In a locking air cylinder, this piece joins the piston rod to two toggle links. Take the links' common 6 mm cross pin as datum. The 10 mm rod meets the piece 15.5 mm in front of it, pushing with up to 643 N and pulling with a tenth less.

The links are 6 mm thick, with eyes of 6 mm radius, and lie 7 mm above and 7 mm below the middle. Each swings from nearly straight back to straight out, the upper one to the far side and the lower one to the near side, which is on the right looking toward the rod, and can load the pin with 950 N while the other is idle. Rollers on the pin, directly above and below this piece, take the side load; their guide plates lie 16.2 mm from the middle. It travels in a channel 19 mm wide and on between the hubs of two levers, which come within 8.5 mm of its axis on each side. An inductive unit, facing it 9 mm to the near side of the axis and 11.2 mm above the middle, adjustable by 0.6 mm fore and aft, must see a clean edge about 3 mm ahead of the pin. Yearly need: 600.

Each link must swing through more than 80° yet be held on both faces. I mill two 6.2 mm slots, one opening to each side, and leave lugs of 3.9, 7.8 and 3.9 mm. The slot floors lie 6.5 mm from the pin, 0.5 mm clear of the link eyes, and lean 25° to follow the swing.

The pin is pressed into a 5.97 mm hole reamed through all three lugs in one pass, so that they line up. Quenched and tempered 42CrMo4 suits that press fit and the M6 thread that takes the rod; blackening is enough protection in grease.

The body is 28 mm high, which leaves room for the rollers to reach into their plates, and 16 mm wide, 0.5 mm clear of the lever hubs and 1.5 mm clear of the channel on each side. Behind the shoulder it narrows to a round nose about the pin. The shoulder's edge stays sharp, 1 mm from the sensing face, because it sets the signal. The radius at the shoulder's root leaves that edge 2.85 mm ahead of the pin, which the unit's adjustment takes up.

The part in FreeCAD (millimetres):

```python
"""Fork. About the cross pin, which stands along z. The upper slot opens to the far side, the lower one to the near side."""

import math
import FreeCAD as App
import Part
from FreeCAD import Vector

DRILL_POINT = 140
SIDES = (1, -1)  # far, near
EDGE = 0.3  # broken edges
LINK_PITCH = 20
PIN_SEAT_D = 5.97
STAGGER = 7  # the far link lies so far above the middle, the near one below it, so that they pass each other
SLOT_W, SLOT_CLEAR = 6.2, 6.5  # every link's slot: its width, and its floor from the pin
FORK_SLANT = 25
FORK_W, FORK_H, FORK_NOSE_R, FORK_SHOULDER, FORK_FRONT, FORK_R = 16, 28, 5.5, 3, 15.5, 3.5  # from the cross pin


def polar(radius, angle, about=(0, 0)):
    return Vector(about[0] + radius * math.cos(math.radians(angle)), about[1] + radius * math.sin(math.radians(angle)), 0)


FORK_THREAD = (6, 9, 5, 10.5, 6.6)  # d, depth, core, core_depth, mouth; for the rod's stud


def turned(section):
    """A section turned about z."""
    points = [Vector(x, 0, z) for x, z in section]
    face = Part.Face(Part.makePolygon(points + points[:1]))
    return face.revolve(Vector(0, 0, 0), Vector(0, 0, 1), 360)


def point_length(d):
    return d / 2 / math.tan(math.radians(DRILL_POINT / 2))


def drilled(d, depth, core_d, core_depth, mouth):
    """What a bore takes away, below z = 0."""
    r, core, lead = d / 2, core_d / 2, (mouth - d) / 2
    tip = core_depth + point_length(core_d)
    return turned([(0, 0), (r + lead, 0), (r, -lead), (r, -depth), (core, -depth), (core, -core_depth), (0, -tip)])


def pin_hole(d, thickness):
    """A hole through a piece that lies evenly about z = 0, with a lead-in at both ends."""
    r, face = d / 2, thickness / 2
    return turned([(0, -face), (r + EDGE, -face), (r, EDGE - face), (r, face - EDGE), (r + EDGE, face), (0, face)])


def link_slot(way, level):
    """What that slot takes away, evenly about z = level."""
    corner = Vector(-SLOT_CLEAR, -LINK_PITCH, level - SLOT_W / 2)
    box = Part.makeBox(LINK_PITCH, 2 * LINK_PITCH, SLOT_W, corner)
    return box.rotated(Vector(0, 0, 0), Vector(0, 0, 1), way)


FORK_SLOTS = [(180 - s * FORK_SLANT, s * STAGGER) for s in SIDES]


def arc(about, radius, start, end):
    return Part.Arc(*[polar(radius, a, about) for a in (start, (start + end) / 2, end)]).toShape()


def fork_side(s):
    """The edges of one side, from the nose to the front."""
    nose_r = FORK_NOSE_R - 1
    nose_x = nose_r - FORK_NOSE_R
    shoulder = (FORK_SHOULDER - FORK_R, s * (FORK_NOSE_R + FORK_R))
    shoulder_end = -s * math.degrees(math.asin((FORK_NOSE_R + FORK_R - FORK_W / 2) / FORK_R))
    return [
        arc((nose_x, s * (FORK_NOSE_R - nose_r)), nose_r, s * 180, s * 90),
        Part.makeLine(Vector(nose_x, s * FORK_NOSE_R, 0), Vector(shoulder[0], s * FORK_NOSE_R, 0)),
        arc(shoulder, FORK_R, s * -90, shoulder_end),
        Part.makeLine(polar(FORK_R, shoulder_end, shoulder), Vector(FORK_FRONT - FORK_R, s * FORK_W / 2, 0)),
        arc((FORK_FRONT - FORK_R, s * (FORK_W / 2 - FORK_R)), FORK_R, s * 90, 0),
    ]


def fork_outline():
    """A round nose, and a sharp shoulder on each side; the sensing unit reads the near one."""
    far, near = [fork_side(s) for s in SIDES]
    front_y = FORK_W / 2 - FORK_R
    front = Part.makeLine(Vector(FORK_FRONT, front_y, 0), Vector(FORK_FRONT, -front_y, 0))
    nose = Part.makeLine(Vector(-FORK_NOSE_R, -1, 0), Vector(-FORK_NOSE_R, 1, 0))
    return Part.Face(Part.Wire(far + [front] + near[::-1] + [nose]))


fork = fork_outline().translated(Vector(0, 0, -FORK_H / 2)).extrude(Vector(0, 0, FORK_H))
for way, level in FORK_SLOTS:
    fork = fork.cut(link_slot(way, level))
fork = fork.cut(pin_hole(PIN_SEAT_D, FORK_H))
front = App.Placement(Vector(FORK_FRONT, 0, 0), App.Rotation(Vector(0, 1, 0), 90))
fork = fork.cut(drilled(*FORK_THREAD).transformed(front.toMatrix()))

result = fork
Part.show(result)
```
